- Closes the right track drive of a pool robot, keeps both wheels' bearings on and guides the track.
- Datum: x outward from the robot's mid-plane, y aft of the front axle, z above ground.
- Front stub axle: y 0, z 76, ends at x = 181.4, cored for a 3.5 mm screw from outside. A plug hides this screw: head 36 mm, ring 18.7 mm wide at its bead and 6 long.
- Rear stub: y 331, z 52, ends at x = 184.4; its screw comes from inside.
- Bearing inner rings, 15 to 17.9 mm across, end 0.4 mm short of each stub's end.
- Wheels end at x = 185.
- Track: inner face at radius 70.5 (front) and 46.5 (rear), out to x = 195. Its guide horns reach 4.6 mm inward and x = 189.3; they push outward with up to 33 N.
- Frame rail: 2 mm wall, ends at x = 185, inside from y = 80 to 276 and, above and below, 4.7 mm in from the track's inner face.
- Outermost x: 197.5. Sun, sand, pool water. 20,000 yearly.

The cover is a shallow ASA shell, 2.5 mm thick, injection moulded in a two-plate mould; ASA stands the sun. Behind y = 200 and above z = 47 a shallow facet thins the wall gradually, to 1.7 mm at the rear end.

Its edge follows the track 0.7 mm inside the band and begins at x = 190. The horns, at 189.3, therefore run against it with 0.7 mm of play, and the track can't walk off. The outer face lies at x = 197.5.

At each axle the cover reaches in to the stub's end with a ring under 18 mm across. This stops the bearing's inner ring after 0.4 mm and doesn't rub on the outer one. In front a cup takes the screw from outside and the plug over it; at the rear a blind boss takes the screw from inside, so no head shows.

A rib 1.6 mm thick reaches 3 mm into the frame's rail and stiffens the long middle. It has 0.9 mm of play there, so the two screws locate the cover.

A dish 122 mm across and 7 mm deep, with three raised spokes, marks the front wheel. It stays inside the horns' path, which begins at a radius of 65.9.

CAD program (build123d, mm):

```python
"""Right side cover. It is built with +x outward and mirrored at the end, so in the result outward is -x."""

from math import atan2, cos, degrees, radians, sin, tan
from build123d import *

WALL = 2.5
DRAFT = 0.6
SIDES = (1, -1)
UP = (0, 0, 1)
LEFT = (1, 0, 0)
RIGHT = (-1, 0, 0)
CUT = Mode.SUBTRACT
BOSS, PILOT, CLEAR, PILOT_DEPTH = 7.6, 2.8, 3.9, 12.5  # for 3.5 mm thread-forming screws
FRONT_Z, REAR_Z, WHEELBASE = 76, 52, 331
BAND = 3
TREAD = 2.5
LUG_HEIGHT = 2.3
WHEEL_X = 157
WHEEL_WIDTH = 28
SMALL_BEARING = (15, 24, 5)
FRONT_BEARING_X = 176
REAR_BEARING_X = 179
END_PLAY = 0.4
FRONT_STUB_X = FRONT_BEARING_X + SMALL_BEARING[2] + END_PLAY
REAR_STUB_X = REAR_BEARING_X + SMALL_BEARING[2] + END_PLAY
GUIDE_INSET = 6.2  # the cover's edge lies this far inside the tips of the tread, and guides the track by its horns
RAIL_X = WHEEL_X + WHEEL_WIDTH
RAIL_Y = (78, 278)
COVER_X, COVER_RIM_X = 197.5, 190
DISH, DISH_DEPTH, SPOKES, SPOKE_ANGLE, SPOKE_WIDTH, HUB_CAP, HUB_CUP = 122, 7, 3, 182, (12, 23), 36, 18
CREASE_Y, CREASE_Z = 200, 47
FRONT = (0, FRONT_Z)
REAR = (WHEELBASE, REAR_Z)
TRACK_SLOPE = 2 * degrees(atan2(FRONT_Z - REAR_Z, WHEELBASE))


def lean(height, angle=DRAFT):
    return abs(height) * tan(radians(angle))


def peg(places, way, d, length, draft=DRAFT, mode=Mode.ADD):
    """Round bosses, or cored holes with mode=CUT: d across at each place, and narrowing along way."""
    with Locations(*[Plane(place, z_dir=way) for place in places]):
        if draft:
            Cone(d / 2, d / 2 - length * tan(radians(draft)), length, align=(Align.CENTER, Align.CENTER, Align.MIN), mode=mode)
        else:
            Cylinder(d / 2, length, align=(Align.CENTER, Align.CENTER, Align.MIN), mode=mode)


def pilots(places, way, d=PILOT, depth=PILOT_DEPTH):
    """Cored holes for thread-forming screws, with a lead-in."""
    with BuildPart() as hole:
        turned([(0, 0), (d / 2 + 0.45, 0), (d / 2 + 0.05, 0.4), (d / 2 + 0.05 - lean(depth), depth), (0, depth)])
    with Locations(*[Plane(place, z_dir=way) for place in places]):
        add(hole.part, mode=CUT)


def slab(x, y, z, r=0, draft=0, way="z"):
    """A block over three spans, with corners of radius r; it narrows from the first end of its span along way to the second."""
    (u, v, w), plane = {"z": ((x, y, z), Plane.XY), "x": ((y, z, x), Plane.YZ), "y": ((z, x, y), Plane.ZX)}[way]
    with BuildPart() as part:
        for level, inset in zip(w, (0, lean(w[1] - w[0], draft))):
            with BuildSketch(plane.offset(level)), Locations((sum(u) / 2, sum(v) / 2)):
                size = abs(u[1] - u[0]) - 2 * inset, abs(v[1] - v[0]) - 2 * inset
                RectangleRounded(*size, max(r - inset, 0.3)) if r else Rectangle(*size)
        loft(ruled=True)
    return part.part


def turned(profile, mode=Mode.ADD):
    """Revolves the points (r, z) about Z."""
    with BuildSketch(Plane.XZ) as section:
        Polygon(*profile, align=None)
    revolve(section.sketch, Axis.Z, mode=mode)


def oval(inset):
    """The outline of the track, inset from the tips of its tread, in y and z."""
    with BuildSketch() as outline:
        with BuildLine():
            a = CenterArc(FRONT, FRONT_Z - inset, 90 - TRACK_SLOPE, 180 + TRACK_SLOPE)
            b = CenterArc(REAR, REAR_Z - inset, -90, 180 - TRACK_SLOPE)
            Line(a @ 1, b @ 0)
            Line(b @ 1, a @ 0)
        make_face()
    return outline.sketch


def rail_zone(inset, x0, x1, draft=DRAFT):
    """The room between the wheels, inside the track's teeth."""
    gap = TREAD + BAND + LUG_HEIGHT + 0.4 + inset
    top = lambda y: FRONT_Z + (FRONT_Z - gap - y * sin(radians(TRACK_SLOPE))) / cos(radians(TRACK_SLOPE))
    y0, y1 = RAIL_Y[0] + inset, RAIL_Y[1] - inset
    with BuildPart() as part:
        with BuildSketch(Plane.YZ.offset(x0)) as outline:
            Polygon((y0, gap), (y1, gap), (y1, top(y1)), (y0, top(y0)), align=None)
            fillet(outline.vertices(), 10 - inset)
        extrude(amount=x1 - x0, taper=draft)
    return part.part


def dish(depth=0):
    """The sunk disc of the side cover with its three spokes and its hub; depth moves it into the wall. Z points outward from the cover's face."""
    floor, hub = -DISH_DEPTH - depth, -3 - depth
    with BuildPart() as recess:
        turned([(0, floor), (DISH / 2 - 6 + depth / 2, floor), (DISH / 2 + 1 + depth / 2, 1.2 - depth), (DISH / 2 + 1 + depth / 2, 4), (0, 4)])
        with BuildSketch(Plane.XY.offset(floor - 1)), PolarLocations(0, SPOKES, SPOKE_ANGLE):
            Polygon(*[(r, way * (width - depth) / 2) for way in SIDES for r, width in list(zip((12, DISH / 2 + 12), SPOKE_WIDTH))[::-way]], align=None)
        extrude(amount=DISH_DEPTH - 1, dir=UP, taper=36, mode=CUT)
        peg([(0, 0, floor - 1)], UP, HUB_CAP + 14 - depth, hub - floor + 2.4, 36, CUT)
        cup = FRONT_STUB_X + WALL - COVER_X - depth
        turned([(0, cup), (HUB_CUP / 2 + depth, cup), (HUB_CUP / 2 + 0.1 + depth, hub - 0.6), (HUB_CAP / 2 + 0.25 + depth * 0.6, hub - 0.6), (HUB_CAP / 2 + 0.3 + depth * 0.6, 2), (0, 2)])
    return Plane.YZ.offset(COVER_X) * Pos(*FRONT) * recess.part


def cover_body(depth=0):
    with BuildPart() as part:
        extrude(Plane.YZ.offset(COVER_RIM_X) * oval(GUIDE_INSET + depth), amount=COVER_X - COVER_RIM_X - depth, taper=2)
        fillet(part.faces().sort_by(Axis.X)[-1].edges(), 3.5 - depth)
    return part.part


def side_cover():
    inner = COVER_X - WALL
    with BuildPart() as cover:
        add(cover_body())
        add(cover_body(WALL), mode=CUT)
        add(dish(WALL) - slab((inner + 0.5, 210), (-80, 80), (0, 150)))
        add(dish(), mode=CUT)
        # the shallow facet over the rear half
        with BuildSketch(Plane.XY.offset(CREASE_Z)):
            Polygon((COVER_X, CREASE_Y), (COVER_X + 2, CREASE_Y), (COVER_X + 2, 390), (COVER_X - 0.9, 390), align=None)
        extrude(amount=80, dir=UP, mode=CUT)
        # rib inside the frame's rails, and the rear boss with the ring that keeps the bearing on
        add(rail_zone(2.8, inner, RAIL_X - 3) - rail_zone(4.4, RAIL_X - 3, inner))
        peg([(inner, *REAR)], RIGHT, SMALL_BEARING[0] + 2.8, inner - REAR_STUB_X)
        peg([(REAR_STUB_X, *REAR)], LEFT, SMALL_BEARING[0] - 0.4, inner - REAR_STUB_X, mode=CUT)
        peg([(inner, *REAR)], RIGHT, BOSS - 0.6, inner - REAR_STUB_X)
        pilots([(REAR_STUB_X, *REAR)], LEFT, depth=11.2)
        add(Plane.YZ.offset(FRONT_STUB_X) * Pos(*FRONT) * ring(SMALL_BEARING[0] + 2.6, SMALL_BEARING[1] + 2, 0.7), mode=CUT)
        peg([(FRONT_STUB_X, *FRONT)], LEFT, CLEAR, WALL, 0, CUT)
    return cover.part


def ring(bore, outside, width):
    with BuildPart() as part:
        turned([(bore / 2, 0), (outside / 2, 0), (outside / 2, width), (bore / 2, width)])
    return part.part


result = mirror(side_cover(), Plane.YZ)
```
